This is the glossy black front below the door of a resin printer, the face that customers see first. Work in mm, with x from the machine's middle and z up from the bench.

Behind it lies a flat metal plate, to which it is fixed. A touchscreen stands through that plate: its glass is 217 x 136 with 1 mm corners, centred on x 0, z 141, and its face is 4 mm in front of the plate. The two should finish flush. A rubber frame 2 mm wide fills the gap round the glass and needs about 0.3 mm of squeeze to keep resin out.

Left and right, silver corner pieces end in one long arc through (±251, 11), (±242, 253) and (±277, 861). A foam strip closes the top at z 227.5. The bottom edge should cover the cabinet floor's edge, z 43 to 45.

A Wi-Fi antenna is stuck to its back at x 185, z 148, and must work through it. The plate has a window round it, 40 wide and 76 high. No screws may show. Yearly need: 300.

The antenna settles the material: metal would screen it, so the fascia is gloss black acrylic. A 3 mm sheet on 1 mm tape brings its face level with the screen's glass. A 4 mm sheet would take up the whole depth between plate and glass face, and on that tape would stand 1 mm proud of the glass.

Laser cutting suits it, since everything is outline. It leaves stress in the edges, which resin and cleaning alcohol would craze, so the cut sheet is annealed at about 80 °C. Both sides follow the arc of the silver corners at a distance of 0.5 mm, so the seam looks even and the acrylic has some room to grow. The half width runs from about 248.6 mm at the foot to 241.8 mm at the top. The bottom edge lies at z 42, 1 mm below the floor's underside, and the top at z 227.5 meets the foam.

The screen opening is 220.4 x 139.4 mm with 2.7 mm corners. That leaves 1.7 mm round the glass, so the 2 mm rubber frame is squeezed by 0.3 mm.

There are no holes for screws. The flat back is bonded to the plate with elastic foam tape 1 mm thick, kept clear of the antenna. Warmed by 30 K, the acrylic grows about 0.3 mm more than an aluminium plate at each end, and the tape gives way to that.

CAD program (OpenSCAD, mm):

```openscad
// Fascia.

$fn = 96;

WIDTH = 622;
DEPTH = 447;
HEIGHT = 895;
EDGE_R = 34;
SIDE_X = WIDTH / 2;
FRONT_Y = -DEPTH / 2;
FLAT_X = SIDE_X - EDGE_R;
SILL_X = 251;
SILL_Z = 11;
FLOOR_Z = SILL_Z + EDGE_R;
EAVE_Z = HEIGHT - EDGE_R;
BROW_Z = 253;  // height of the arc's middle point
WAIST = [[SILL_X, SILL_Z], [242, BROW_Z], [FLAT_X, EAVE_Z]];  // the arc that edges the silver corners
WAIST_STEPS = 192;
FASCIA_TOP_Z = 227.5;
FASCIA_Y = FRONT_Y + 0.5;
FASCIA_T = 3;  // 1 mm of tape behind it brings its face level with the screen's glass
SCREEN_W = 217;
SCREEN_H = 136;
SCREEN_Z = 141;
SCREEN_R = 1;
SCREEN_GASKET = 2;
SCREEN_SQUEEZE = 0.3;

// The centre of the circle through three points.
function circle_centre(a, b, c) =
    let (d = 2 * (a.x * (b.y - c.y) + b.x * (c.y - a.y) + c.x * (a.y - b.y)))
    [
        (a * a * (b.y - c.y) + b * b * (c.y - a.y) + c * c * (a.y - b.y)) / d,
        (a * a * (c.x - b.x) + b * b * (a.x - c.x) + c * c * (b.x - a.x)) / d
    ];

// The black middle of the front, between the two arcs.
module waist(gap = 0) {
    corners = [for (p = WAIST) [p.x - gap, p.y]];
    centre = circle_centre(corners[0], corners[1], corners[2]);
    radius = norm(corners[0] - centre);
    arc = [
        for (k = [0 : WAIST_STEPS])
            let (z = SILL_Z + (EAVE_Z - SILL_Z) * k / WAIST_STEPS)
            [centre.x - sqrt(pow(radius, 2) - pow(z - centre.y, 2)), z]
    ];
    polygon(concat(
        arc,
        [for (k = [WAIST_STEPS : -1 : 0]) [-arc[k].x, arc[k].y]]
    ));
}

// The screen's glass, grown all round.
module screen_outline(margin) {
    translate([0, SCREEN_Z])
        offset(r = SCREEN_R + margin)
            square([SCREEN_W - 2 * SCREEN_R, SCREEN_H - 2 * SCREEN_R], center = true);
}

module fascia() {
    translate([0, FASCIA_Y + FASCIA_T, 0])
        rotate([90, 0, 0])
            linear_extrude(FASCIA_T)
                difference() {
                    intersection() {
                        waist(0.5);
                        translate([-WIDTH / 2, FLOOR_Z - 3])
                            square([WIDTH, FASCIA_TOP_Z - (FLOOR_Z - 3)]);
                    }
                    screen_outline(SCREEN_GASKET - SCREEN_SQUEEZE);
                }
}

fascia();
```
